This shaft takes torque from a hollow gearbox output to a track sprocket. Measure from its inner end.

- Gearbox: 25 mm bore with an 8 mm keyway, from -2.5 to 89.5. It must not fix the shaft endways.
- Bearing: a 6205 (25 × 52 × 15), from 145.5 to 160.5, which locates the shaft. The ring's outside is 33.6 mm.
- Sprocket: 25 mm bore with an 8 mm keyway, from 160.5 to 205.5, slid on from the outer end and clamped against the bearing by an M10 bolt and washer.

Peak torque is 144 N m. The track pulls sideways on the sprocket with up to 3.7 kN at 183.5. Speed is 50 rpm, both ways. Seals keep most mud out. 400 a year.

The bores set 25 mm, so I check whether that is enough. At the bearing's middle the track's pull makes 3.7 kN × 30.5 mm = 113 N m, or 74 MPa; torque adds 47 MPa of shear. C45 bright bar carries that. A sharp corner beside the bearing seat could more than double the bending stress there, and no grinding wheel leaves such a corner. So I give it a 0.6 mm radius; the 6205's inner ring, with a corner of at least 1 mm, clears that. Even then the stress about doubles there, so it is the place to watch.

I start from 31.75 mm bar and leave its skin as the shoulder, from 92 to 145.5. The outer end stops the bearing's inner ring; the inner end stays 2.5 mm short of the gearbox, so the shaft floats there.

The bearing seat is ground for a light press fit. Both journals are 0.02 mm under, to slide. The keyways are 63 and 32 mm long, milled in line. The shaft ends at 204.5, 1 mm inside the sprocket, so its M10 bolt clamps sprocket, ring and shoulder together.

The part in FreeCAD (millimetres):

```python
"""Drive shaft."""

from math import radians, sin, tan
import FreeCAD as App
import Part
from FreeCAD import Vector

GAUGE = 700  # between the tracks' middles
PLATE_THICK = 12.7
DRAFT = 2
B6205 = (25, 52, 15, 33.6)
END_BOLT_D = 10
END_THREAD = 22
END_DRILL = 27
LEAD_IN = 1
PLAY = 0.02  # off a shaft that slides into its bore
PRESS, SHAFT_PRESS = 0.02, 0.01  # on seats that grip a bearing ring: N7 in a bore, k6 on a shaft
SPROCKET_HUB_OUT = 22
NOSE_AT = -23
DRIVE_Y = 210
CASE_SIDE = 43.5
MOUNT_Y = DRIVE_Y + CASE_SIDE
CARTRIDGE_Y = MOUNT_Y + PLATE_THICK
CARTRIDGE_SEAT = GAUGE / 2 + NOSE_AT - B6205[2] - CARTRIDGE_Y
SHAFT_D, SHAFT_SHOULDER_D = B6205[0], 31.75
SHAFT_Y = DRIVE_Y - CASE_SIDE
SHAFT_SHOULDER = (2 * CASE_SIDE + 5, CARTRIDGE_Y + CARTRIDGE_SEAT - SHAFT_Y)
SHAFT_L = GAUGE / 2 + SPROCKET_HUB_OUT - 1 - SHAFT_Y
KEY_W = 8
KEY_H = 7
KEY_DEPTH = 4
KEYS = ((CASE_SIDE, 63), (SHAFT_L - 20, 32))  # middle, length


def lean(height, angle=DRAFT):
    """How far a drafted wall moves in over its height."""
    return height * tan(radians(angle))


def section(corners):
    """The half section of a round piece, through (radius, z) or (radius, z, corner radius), from a sharp corner."""
    points = [Vector(c[0], 0, c[1]) for c in corners]
    edges, last = [], points[0]
    for i in range(1, len(corners)):
        p = points[i]
        if len(corners[i]) < 3:
            edges.append(Part.LineSegment(last, p).toShape())
            last = p
            continue
        radius = corners[i][2]
        back = (points[i - 1] - p).normalize()
        ahead = (points[(i + 1) % len(points)] - p).normalize()
        half = back.getAngle(ahead) / 2
        start = p + back * (radius / tan(half))
        middle = p + (back + ahead).normalize() * (radius / sin(half) - radius)
        end = p + ahead * (radius / tan(half))
        edges.append(Part.LineSegment(last, start).toShape())
        edges.append(Part.Arc(start, middle, end).toShape())
        last = end
    edges.append(Part.LineSegment(last, points[0]).toShape())
    return Part.Face(Part.Wire(edges))


def tapped_end(z, way):
    """The bore for an end bolt, from the axis to the mouth at z; it runs in along way."""
    r, core = END_BOLT_D / 2, (END_BOLT_D - 1.5) / 2
    return [(0, z + way * (END_DRILL + lean(core, 20))), (core, z + way * END_DRILL), (core, z + way * END_THREAD), (r, z + way * END_THREAD), (r, z)]


def keyway(middle, length, width):
    """The cutter for a round-ended keyway along the shaft, on its +x side."""
    x, w, h = SHAFT_D / 2 - KEY_DEPTH, width / 2, (length - width) / 2
    low, high = middle - h, middle + h
    wire = Part.Wire([
        Part.LineSegment(Vector(x, w, low), Vector(x, w, high)).toShape(),
        Part.Arc(Vector(x, w, high), Vector(x, 0, high + w), Vector(x, -w, high)).toShape(),
        Part.LineSegment(Vector(x, -w, high), Vector(x, -w, low)).toShape(),
        Part.Arc(Vector(x, -w, low), Vector(x, 0, low - w), Vector(x, w, low)).toShape(),
    ])
    return Part.Face(wire).extrude(Vector(KEY_H, 0, 0))


r, shoulder, (a, b) = (SHAFT_D - PLAY) / 2, SHAFT_SHOULDER_D / 2, SHAFT_SHOULDER
seat, tight = b + B6205[2] - 1, (SHAFT_D + SHAFT_PRESS) / 2
shaft = section(
    [(0, 0), (r - LEAD_IN, 0), (r, LEAD_IN), (r, a, 0.8), (shoulder, a), (shoulder, b), (tight, b, 0.6),  # clears the inner ring's corner, at least 1
        (tight, seat - 1), (r, seat), (r, SHAFT_L - LEAD_IN), (r - LEAD_IN, SHAFT_L)]
    + tapped_end(SHAFT_L, -1)[::-1]).revolve(Vector(0, 0, 0), Vector(0, 0, 1), 360)
for middle, length in KEYS:
    shaft = shaft.cut(keyway(middle, length - PRESS, KEY_W - PRESS))  # P9

result = shaft
Part.show(result)
```
